- Job: close the foot of an air shower's narrow side cabinet and hold the cabinet to its plinth.
- Datum: centre of the cap's underside, y toward the outer skin. The cabinet's sheets leave 998 x 128 clear. The two corners at the outer skin have 3 mm inside radii.
- At x = 0 two seam flanges, together 2 mm thick, stand in from the outer skin to y = 50. Each bends out of the skin with a 3 mm inside radius.
- The plinth below has M6 threads at (±420, ±30) and (±168, 0), with 2 mm spacers and foam between. The cabinet must shift 0.75 mm either way before tightening, which is done from inside.
- Levelling screws lie below (±478.5, 43.5). A 10 mm hexagon key and an M8 anchor reach them through the cap; 20 mm hole plugs close the way afterwards.
- Load: 50 kg cabinet and half of 144 kg roof and doors, 122 kg or 1,200 N.
- Indoors, near floors wiped with isopropanol. One per booth, 300 booths a year.

Six bolts must pull a thin-walled cabinet down, so the cap has to pass their force into the sheets around it. A shallow pan does that: 998 x 128, with four flanges 20 high that lie against the surrounding sheets and are welded to them. Laser-cut and folded 1.0 mm stainless 304 matches their thickness and needs no paint. The 1,200 N comes to about 200 N at each of six spacers.

The flanges point up, which leaves the underside flat for the foam.

Bolt holes are 7.5 for M6, which gives the 0.75 of shift. Two holes of 20 take the plugs and pass the key and anchor.

The corners are notched 4 x 3; at the outer skin, square ones would foul the 3 mm radii. A slot 2.4 wide runs 15.2 in from the outer edge, past the seam flanges with 0.2 each side. At its mouth a notch 8 wide and 3 deep clears the radii of their bends. Weld fills the notches.

The model, in build123d:

```python
"""Slim bottom cap."""

from build123d import *

DEPTH = 1000
SLIM_COLUMN = 145
T, STOUT = 1, 1.5  # sheet of the shell, and of frames and other loaded pieces
LONG_BEND, LONG_R = 1200, 3  # longer bends, and all in the door frames, have this inside radius
FIT = 0.2  # gap at a corner, a bonded edge or a sliding fit
ANCHOR_D, ANCHOR_WELL = 40, 20
FOOT_IN = STOUT + ANCHOR_D / 2
SET_BACK = 15  # inner walls behind the columns' edges
SLIM_DEEP = SLIM_COLUMN - SET_BACK
SEAM_FLANGE, CAP_FLANGE = 15, 20
BOLT_END, BOLT_MID, BOLT_EDGE, BOLT_HOLE = 420, 168, 35, 7.5  # bolts to base and roof
LOW = (Align.CENTER, Align.CENTER, Align.MIN)
CUT = Mode.SUBTRACT


def grid(span, at=(0, 0)):
    """The four corners of a rectangle."""
    return [(at[0] + i * span[0] / 2, at[1] + j * span[1] / 2) for i in (-1, 1) for j in (-1, 1)]


def row(pitch, count):
    return [(k - (count - 1) / 2) * pitch for k in range(count)]


def roof_bolts(deep):
    """Along and across a cabinet, from the middle of its end cap."""
    return grid((2 * BOLT_END, deep - 2 * BOLT_EDGE))


def base_bolts(deep):
    return roof_bolts(deep) + [(-BOLT_MID, 0), (BOLT_MID, 0)]


def plinth_feet(deep):
    """In the two outer corners, under the cabinet's columns."""
    return [(x, deep / 2 - FOOT_IN) for x in row(DEPTH - 2 * FOOT_IN, 2)]


def folded(points, t, plane=Plane.XY, radii=None):
    """Section of bent sheet: one face follows the points, the metal lies on their left, inside radii are t unless given."""
    face = [Vector(p) for p in points]
    ways = [(b - a).normalized() for a, b in zip(face, face[1:])]
    left = [Vector(-w.Y, w.X) for w in (ways[0], *ways, ways[-1])]
    back = [p + (a + b) * t / (1 + a.dot(b)) for p, a, b in zip(face, left, left[1:])]
    with BuildSketch(plane) as section:
        with BuildLine():
            for side, corners in ((1, face), (-1, back)):
                at = corners[0]
                for corner, a, b, r in zip(corners[1:], ways, ways[1:], radii or [t] * len(ways)):
                    turn = a.cross(b).Z
                    reach = (r + t if turn * side > 0 else r) * abs(turn) / (1 + a.dot(b))
                    Line(at, corner - a * reach)
                    at = TangentArc(corner - a * reach, corner + b * reach, tangent=a) @ 1
                Line(at, corners[-1])
            Line(face[0], back[0])
            Line(face[-1], back[-1])
        make_face()
    return section.sketch


def channel(length, w, h, t):
    """A channel along y with its web on z = 0 and its legs up."""
    points = [(-w / 2, h), (-w / 2, 0), (w / 2, 0), (w / 2, h)]
    with BuildPart() as bent:
        extrude(folded(points, t, Plane.XZ, [LONG_R if length > LONG_BEND else t] * 2), length / 2, both=True)
    return bent.part


def tray(l, w, h, t):
    """A pan on z = 0 with four walls folded up; they meet corner to corner, for welding, over a square relief."""
    with BuildPart() as pan:
        add(channel(w - 4 * t, l, h, t))
        add(channel(l - 4 * t, w, h, t), rotation=(0, 0, 90))
        straight = h - 2 * t
        with Locations((0, 0, 2 * t)):
            with GridLocations(l - t, 0, 2, 1):
                Box(t, w - 2 * t - FIT, straight, align=LOW)
            with GridLocations(0, w - t, 1, 2):
                Box(l - 2 * t - FIT, t, straight, align=LOW)
    return pan.part


def pierce(points, d, plane=Plane.XY, reach=5):
    """Round holes through the sheet that lies at the plane."""
    with BuildSketch(plane) as holes:
        with Locations(*points):
            Circle(d / 2)
    extrude(holes.sketch, reach, both=True, mode=CUT)


def bulkhead(deep):
    """A pan that closes a cabinet's section, notched for the shells' corners and seam flanges."""
    l, w = DEPTH - 2 * T, deep - 2 * T
    with BuildPart() as pan:
        add(tray(l, w, CAP_FLANGE, T))
        with Locations((0, w / 2), *grid((l, w))):  # the welds fill these notches, but no bead is drawn
            Box(2 * (LONG_R + T), 2 * LONG_R, CAP_FLANGE, align=LOW, mode=CUT)
        with BuildSketch(), Locations((0, w / 2)):
            SlotCenterToCenter(2 * (SEAM_FLANGE - T), 2 * (T + FIT), rotation=90)
        extrude(amount=CAP_FLANGE, mode=CUT)
    return pan.part


deep = SLIM_DEEP

with BuildPart() as cap:
    add(bulkhead(deep))
    pierce(base_bolts(deep), BOLT_HOLE)
    pierce(plinth_feet(deep), ANCHOR_WELL)

result = cap.part
```
